This open box holds the 300 °C plate of a wafer baking unit and carries its hinged lid; it reaches about 120 °C itself. Heights count from the inside floor, positions from the centre.

The plate stands on four spacers at ±50, ±50 mm, held by sprung M4 screws from below that must be free to shift. A sealing sheet and a steel deck, 183.5 mm square together, lie 26.5 mm up, with M3 screws on a 174 mm square. The lid is 200 mm square and its underside is 32.2 mm up. It squeezes a soft 5 mm ring, laid on a 192 mm square, by 0.6 mm. The hinge bracket hangs on the rear wall by two M5 screws at ±10 mm, 16.2 mm up, each pulled with up to about 270 N. Four M4 screws on 84 × 144 mm hold the box from below. The heater runs on mains, so box and lid are earthed through ring lugs under two more M4 screws: one from below, 22 mm left of the centre and 22 mm towards the hinge, and one in the rear wall, 42 mm left and 16.2 mm up, for the strap to the lid. Leads, and a socket for the probes, pass through the middle. 300 a year, without casting tools.

Milled from 6061 aluminium, the tray needs no pattern, and one setting from above cuts well, ledge and groove true to each other. The outside is painted, except for a masked patch under each of the two earth lugs, which must touch bare metal; the chamber side stays bare.

The 200 mm outline follows the lid. A well 180 mm square leaves 10 mm walls, enough thread for the hinge's M5 screws. The floor is 6 mm, one and a half diameters for the M4 screws that hold the tray.

The well's corners have a 20 mm radius. That suits a stout cutter at this depth and leaves metal in the corners for the deck's M3 threads, where the ledge along the sides is only 2 mm wide.

The ring lies in a groove 4.5 mm wide and 3.2 deep. The flanks grip the 5 mm ring without glue, and it stands 1.8 mm proud, so the lid at 1.2 mm squeezes it by 0.6. The plate's screws pass through 5.5 mm holes so they can shift. A 50 mm hole passes leads and socket.

The model, in OpenSCAD:

```openscad
// Tray. Heights here count from the underside, 6 mm below the inside floor.

$fn = 96;

HEAD = 200;
HEAD_CHAMFER = 3;
TRAY_H = 37;
LID_GAP = 1.2;
POSTS = [84, 144];
LEAD_HOLE = 50;
// earth screws under the tray, and for the strap across the hinge
TRAY_EARTH = [-22, 22];
STRAP_X = -42;
FLOOR = 6;
WELL = 180;
WELL_R = 20;
LEDGE = 184;
LEDGE_R = 6;
LEDGE_Z = 32.5;
// groove in the rim, along its middle line; its flanks grip the ring
SEAL = 192;
SEAL_R = 10;
GROOVE_W = 4.5;
GROOVE_H = 3.2;
DECK_SCREWS = 174;
DECK_THREAD = 7;
MOUNT_HOLE = 5.5;
LANE = 50;
HINGE_PITCH = 20;
HINGE_SCREW_Z = 16;
eps = 0.01;

function corners(w, h) = [for (i = [-1, 1], j = [-1, 1]) [i * w / 2, j * h / 2]];

MOUNTS = corners(2 * LANE, 2 * LANE);
DECK_HOLES = corners(DECK_SCREWS, DECK_SCREWS);
HINGE_X = [-HINGE_PITCH / 2, HINGE_PITCH / 2];

module rounded_square(size, r) {
    offset(r = r) square(size - 2 * r, center = true);
}

module chamfered_square(size, c) {
    hull() {
        square([size, size - 2 * c], center = true);
        square([size - 2 * c, size], center = true);
    }
}

// hole through the floor
module floor_hole(r) {
    translate([0, 0, -eps]) cylinder(r = r, h = TRAY_H + 2 * eps);
}

// hole through the wall on the hinge side
module hinge_wall_hole(x, r) {
    translate([x, 0, TRAY_H + LID_GAP - HINGE_SCREW_Z])
        rotate([-90, 0, 0]) cylinder(r = r, h = HEAD);
}

difference() {
    linear_extrude(TRAY_H) chamfered_square(HEAD, HEAD_CHAMFER);

    // well and ledge
    translate([0, 0, FLOOR]) linear_extrude(TRAY_H) rounded_square(WELL, WELL_R);
    translate([0, 0, LEDGE_Z]) linear_extrude(TRAY_H) rounded_square(LEDGE, LEDGE_R);

    // seal groove
    translate([0, 0, TRAY_H - GROOVE_H]) linear_extrude(GROOVE_H + eps) difference() {
        rounded_square(SEAL + GROOVE_W, SEAL_R + GROOVE_W / 2);
        rounded_square(SEAL - GROOVE_W, SEAL_R - GROOVE_W / 2);
    }

    floor_hole(LEAD_HOLE / 2);
    for (p = MOUNTS) translate(p) floor_hole(MOUNT_HOLE / 2);
    for (p = concat(corners(POSTS[0], POSTS[1]), [TRAY_EARTH])) translate(p) floor_hole(2);

    // deck screws
    for (p = DECK_HOLES)
        translate([p[0], p[1], LEDGE_Z - DECK_THREAD]) cylinder(r = 1.5, h = DECK_THREAD + eps);

    // hinge screws and strap screw
    for (x = HINGE_X) hinge_wall_hole(x, 2.5);
    hinge_wall_hole(STRAP_X, 2);
}
```
